Please design the front cover of a low indoor robot. Datum: the floor midway between the drive wheels; sizes in mm forward / sideways / up.

- It covers heights 48 to 147, within 350 forward.
- At 88 forward it meets the tail cover with a 1 mm joint: 470 wide at the foot, sides leaning in 3°.
- Laser scanner: body 60 × 60, centred 291 forward, top at 112; the dome above it needs a clear 260° view up to 147. It goes in from below after the cover, and comes out before it.
- Four M4 posts end 144 up, at 216/±50 and 146/±142.
- Four 8 mm pillars pass upward at 235/±24 and 146/±124.
- Two sensor panes, 79.7 × 14.7 with round ends, at ±115, 77 up.
- A steel stop for bumps: 120 wide, top at 104, face 332 forward.
- Castors sweep a radius of 68 round 260/±160, below 100.

It must come off forward. 600 a year.

At 600 a year a cover this wide is best thermoformed from ABS sheet, with a mean wall of 3 mm, and routed. The sides keep the joint's 3° as draft; the face leans back 14°. Outer edges have an 8 mm radius, so that the sheet does not thin to nothing there.

In front, the cover drops to a ledge 111 mm up. The scanner's body comes 1 mm through it, in a 68 mm square opening that leaves 4 mm all round. The ledge runs on behind the scanner and would catch on it, so the scanner must be taken out downward before the cover can slide off forward. Behind the dome the ledge ends in a V-shaped wall that runs back at 37° to each side, which gives the scanner about 260°.

The top behind the V takes the four screws, in 5.5 mm holes, because formed sheet shrinks unevenly. It is cut open inside them for the pillars. The pane openings are 80 × 15 mm, 0.15 mm larger all round for glue. The face lies less than 0.5 mm ahead of the steel stop's upper corners, so a bump goes into steel and not into the scanner.

The part in build123d (millimetres):

```python
"""Nose shell. The front looks toward -y; the origin lies on the floor midway between the drive wheels."""

import functools
import math
from build123d import *

LENGTH = 700
WIDTH = 470
SIDES = (-1, 1)
CLEAR = {3: 3.4, 4: 4.5, 6: 6.6}  # ISO 273 medium


def tan(degrees):
    return math.tan(math.radians(degrees))


def sin(degrees):
    return math.sin(math.radians(degrees))


def cos(degrees):
    return math.cos(math.radians(degrees))


def both(*points):
    """Each point, and its twin on the other side of the robot."""
    return [(side * x, *rest) for x, *rest in points for side in SIDES]


def corners(dx, dy, about=(0, 0)):
    return [(about[0] + i * dx / 2, about[1] + j * dy / 2) for j in SIDES for i in SIDES]


WALL = 3
BOW_R = 2600  # the front's curve in plan
SKIRT_Z, SLOT_Z, TIER_Z = 48, 111, 147  # the skirt's lower edge, the floor of its lidar slot, and its top
SKIRT_R, SKIRT_REAR_R, SKIRT_EDGE_R = 28, 42, 8
SKIRT_DRAFT, NOSE_SLOPE = 3, 14
SEAM_Y, SEAM_GAP = -88, 1  # here the skirt parts: its nose slides off forward, the rest backward
VEE_TIP, VEE_END = (30, -252), (230, -100)  # the slot's back wall leaves the lidar 260 degrees
TIER_OPENING = [(32, -241), (32, -218), (131, -154), (131, -134), (160, -134), (217, -93), (217, 209), (194, 209), (194, 332)]  # half of it
FRONT_STANDOFFS = both((50, -216), (142, -146))
REAR_STANDOFFS = both((204, 219), (204, 308))
STANDOFFS = FRONT_STANDOFFS + REAR_STANDOFFS
SHELL_HOLE = 5.5  # leaves the M4 screws room for the shells' shrinkage
INSERT_L, INSERT_H, INSERT_X, INSERT_Z = 80, 15, 115, 77
LIGHT_L, LIGHT_H, LIGHT_Y, LIGHT_Z = 380, 22, 110, 122
LIDAR_W = 60
LIDAR_Y = -291
LIDAR_PLAY = 4  # to the nose: more than a bump can shift it
CONTACT_Z = 109
CONTACT_PITCH = 38
CONTACT_SCREW_X = 45
EDGE_Z = 58
EDGE_HOLE = 10.5
STUD_X = 30
STUD_HOLE = 9
CONTACT_SCREWS = corners(2 * CONTACT_SCREW_X, CONTACT_PITCH)
CONTACT_STUDS = [(STUD_X, side * CONTACT_PITCH / 2) for side in SIDES]
TAIL_TIES = both((77, 0))


def on_side(side, y, z):
    """On the skirt's side wall, with z pointing out."""
    return Plane((side * (WIDTH / 2 - (z - SKIRT_Z) * tan(SKIRT_DRAFT)), y, z), (0, side, 0), (side * cos(SKIRT_DRAFT), 0, sin(SKIRT_DRAFT))).location


def on_rear(x, z):
    """On the skirt's rear wall, with z pointing out and y down."""
    return Plane((x, LENGTH / 2 - (z - SKIRT_Z) * tan(SKIRT_DRAFT), z), (1, 0, 0), (0, cos(SKIRT_DRAFT), sin(SKIRT_DRAFT))).location


EDGE_LEAD = on_rear(TAIL_TIES[1][0], EDGE_Z)
DOCK = on_rear(0, CONTACT_Z)
LIGHTS = [on_side(s, LIGHT_Y, LIGHT_Z) for s in SIDES]
INSERT_YAW = math.degrees(math.asin(INSERT_X / BOW_R))
INSERT_Y = -LENGTH / 2 + (INSERT_Z - SKIRT_Z) * tan(NOSE_SLOPE) + BOW_R * (1 - cos(INSERT_YAW))
FRONT_INSERTS = [Pos(s * INSERT_X, INSERT_Y, INSERT_Z) * Rot(0, 0, s * INSERT_YAW) * Rot(90 - NOSE_SLOPE, 0, 0) for s in SIDES]
REAR_INSERTS = [on_rear(s * INSERT_X, INSERT_Z) for s in SIDES]
INSERTS = FRONT_INSERTS + REAR_INSERTS


def symmetric(half, r):
    """An outline from its right half, with corners of radius r."""
    with BuildSketch() as outline:
        Polygon(*half, *[(-x, y) for x, y in half[::-1]], align=None)
        fillet(outline.vertices(), r)
    return outline.sketch


def plan(half, front, rear, front_r, rear_r, bow=BOW_R):
    """The robot's outline from above: straight sides and rear, a bowed front."""
    corner = front + bow - math.sqrt(bow**2 - half**2)
    with BuildSketch() as outline:
        with BuildLine():
            ThreePointArc((-half, corner), (0, front), (half, corner))
            Polyline((half, corner), (half, rear), (-half, rear), (-half, corner))
        make_face()
        fillet(outline.vertices().group_by(Axis.Y)[-1], rear_r)
        fillet(outline.vertices().group_by(Axis.Y)[0], front_r)
    return outline.sketch


def tier_opening():
    return symmetric(TIER_OPENING, 5)


def lidar_opening():
    with BuildSketch() as opening:
        RectangleRounded(LIDAR_W + 2 * LIDAR_PLAY, LIDAR_W + 2 * LIDAR_PLAY, 4 + LIDAR_PLAY)
    return opening.sketch


def sharp_edges(part):
    faces = [(face, face.edges()) for face in part.faces()]
    normals = [(edge, [face.normal_at(edge @ 0.5) for face, edges in faces if edge in edges]) for edge in part.edges()]
    return [edge for edge, n in normals if len(n) == 2 and n[0].get_angle(n[1]) > 20]


def skirt_plan(z, wall):
    side = wall + (z - SKIRT_Z) * tan(SKIRT_DRAFT)
    nose = wall / cos(NOSE_SLOPE) + (z - SKIRT_Z) * tan(NOSE_SLOPE)
    return plan(WIDTH / 2 - side, nose - LENGTH / 2, LENGTH / 2 - side, SKIRT_R - wall, SKIRT_REAR_R - side)


@functools.cache
def lower_body(wall=0, below=0):
    """The skirt's outside as a solid, or with wall the room in it."""
    far = (2 * VEE_END[0] - VEE_TIP[0], 2 * VEE_END[1] - VEE_TIP[1])
    half = [(far[0], -LENGTH), far, VEE_TIP]
    with BuildPart() as slot:
        with BuildSketch(Plane.XY.offset(SLOT_Z - wall)) as vee:
            Polygon(*half, *[(-x, y) for x, y in half[::-1]], align=None)
            fillet(vee.vertices().group_by(Axis.Y)[1], 30)
            if wall:
                offset(amount=wall, kind=Kind.INTERSECTION)
        extrude(amount=60, taper=-SKIRT_DRAFT)
        fillet(slot.edges().group_by(Axis.Z)[0].filter_by_position(Axis.Y, VEE_TIP[1] - 1, LENGTH), 3 + wall)
    with BuildPart() as body:
        for z in (SKIRT_Z - below, TIER_Z - wall):
            with BuildSketch(Plane.XY.offset(z)):
                add(skirt_plan(z, wall))
        loft(ruled=True)
        add(slot.part, mode=Mode.SUBTRACT)
        fillet([edge for edge in sharp_edges(body.part) if edge.center().Z > SKIRT_Z + 1], SKIRT_EDGE_R - wall)
    return body.part


@functools.cache
def skirt():
    """Formed and routed in one, before it is parted."""
    with BuildPart() as shell:
        add(lower_body())
        add(lower_body(WALL, 1), mode=Mode.SUBTRACT)
        with BuildSketch(Plane.XY.offset(TIER_Z)):
            add(tier_opening())
            with Locations(STANDOFFS):
                Circle(SHELL_HOLE / 2)
        extrude(amount=5, both=True, mode=Mode.SUBTRACT)
        with BuildSketch(Plane.XY.offset(SLOT_Z)):
            with Locations((0, LIDAR_Y)):
                add(lidar_opening())
        extrude(amount=20, both=True, mode=Mode.SUBTRACT)
        with BuildSketch(*INSERTS):
            SlotOverall(INSERT_L, INSERT_H)
        extrude(amount=2 * WALL, both=True, mode=Mode.SUBTRACT)
        with BuildSketch(*LIGHTS):
            SlotOverall(LIGHT_L, LIGHT_H)
        extrude(amount=2 * WALL, both=True, mode=Mode.SUBTRACT)
        with BuildSketch(DOCK):
            with Locations(CONTACT_SCREWS):
                Circle(CLEAR[4] / 2)
            with Locations(CONTACT_STUDS):
                Circle(STUD_HOLE / 2)
        extrude(amount=2 * WALL, both=True, mode=Mode.SUBTRACT)
        with Locations(EDGE_LEAD):
            Hole(EDGE_HOLE / 2, 2 * WALL)
    return shell.part


end = -1

with BuildPart() as shell:
    add(skirt())
    split(bisect_by=Plane((0, SEAM_Y + end * SEAM_GAP / 2, 0), z_dir=(0, end, 0)))

result = shell.part
```
